- This part carries flow cells through the beam of a spectrophotometer, one after another.
- Cells: 12.5 mm square with sharp corners, 38 mm tall; sixteen places at 15 mm pitch. They go in and out by hand from above.
- Beam: crosses the row at right angles, 20 mm above the cells' feet and up to 12 mm wide. It must pass freely, and each cell must stand square to it.
- Seat: a flat plate 270 mm long and 34 mm wide, with M3 screws from below at 128 mm either side of the middle.
- Motion: 225 mm along the row at 50 mm/s.
- Stray light and drips of medium are to be expected.
- Demand: 200 a year.

All sixteen seats come from one flat bar, milled in line, so their pitch doesn't depend on assembly. The bar is 270 x 26 x 14 mm, and black anodising cuts reflections.

Each seat is 12.8 mm square and 10 mm deep over a 4 mm floor. It grips the cell low down: the rack ends 10 mm below the beam's axis, and so 4 mm below a 12 mm beam. At 15 mm pitch, 2.2 mm webs remain between seats.

A milling cutter leaves round corners, which a sharp-edged cell can't enter. Small slots therefore run 2 mm past the corners on both long sides.

The 0.3 mm of play would let cells lean. An M3 hole through the front wall of every seat takes a spring plunger, which presses the cell against the opposite wall, square to the beam, and still lets a hand lift it out. Two M3 threads at the ends hold the rack down.

In a closed pocket, dripped medium would stand up to 10 mm deep round the cell's foot and attack the rack. One corner slot of each seat therefore runs on through the rear wall, opposite the plunger: 4.6 mm further, 4 mm wide and down to the seat's floor, so that drips run out over the plate's edge. The 4.8 mm of wall between the two rear slots, against which the plunger presses the cell, stays whole.

CAD program (FreeCAD, mm):

```python
"""Cell rack."""

import FreeCAD as App
import Part
from FreeCAD import Vector


def row(count, pitch, middle=0):
    return [middle + (k - (count - 1) / 2) * pitch for k in range(count)]


CELL_PITCH = 15
CELL_W = 12.5
CELL_FLOOR = 4
CELL_XS, CELL_RACK = row(16, CELL_PITCH), (270, 26, 14)
CELL_PLUNGERS = [Vector(x, -CELL_RACK[1] / 2, 9) for x in CELL_XS]
CELL_RACK_SCREWS, CELL_SEAT, CELL_EAR = [(-128, 0), (128, 0)], CELL_W + 0.3, (4, CELL_W + 4.3, 1.8)  # the seats' ears clear the cells' square corners
CELL_EARS = [(x + s * (CELL_SEAT - CELL_EAR[0]) / 2, 0) for x in CELL_XS for s in (-1, 1)]
CELL_DRAINS = [(x, CELL_RACK[1] / 4) for x, y in CELL_EARS[::2]]  # one ear of each seat runs on through the rear wall and lets drips out


def slab(w, l, z0, z1, at=(0, 0), r=0):
    box = Part.makeBox(w, l, z1 - z0, Vector(at[0] - w / 2, at[1] - l / 2, z0))
    if r:
        upright = [e for e in box.Edges if e.BoundBox.ZLength > (z1 - z0) / 2]
        box = box.makeFillet(r, upright)
    return box


def pocket(shape, w, l, z0, z1, places, r=0):
    return shape.cut([slab(w, l, z0, z1, at, r) for at in places]).removeSplitter()


def drill(shape, d, points, way, depth):
    return shape.cut([Part.makeCylinder(d / 2, depth, p, way) for p in points])


rack = slab(*CELL_RACK[:2], 0, CELL_RACK[2], r=2)
rack = pocket(rack, CELL_SEAT, CELL_SEAT, CELL_FLOOR, CELL_RACK[2], [(x, 0) for x in CELL_XS])
rack = pocket(rack, *CELL_EAR[:2], CELL_FLOOR, CELL_RACK[2], CELL_EARS, r=CELL_EAR[2])
rack = pocket(rack, CELL_EAR[0], CELL_RACK[1] / 2, CELL_FLOOR, CELL_RACK[2], CELL_DRAINS)
rack = drill(rack, 3, [Vector(x, y, 0) for x, y in CELL_RACK_SCREWS], Vector(0, 0, 1), CELL_RACK[2])
rack = drill(rack, 3, CELL_PLUNGERS, Vector(0, 1, 0), CELL_RACK[1] / 2)

result = rack.removeSplitter()
Part.show(result)
```
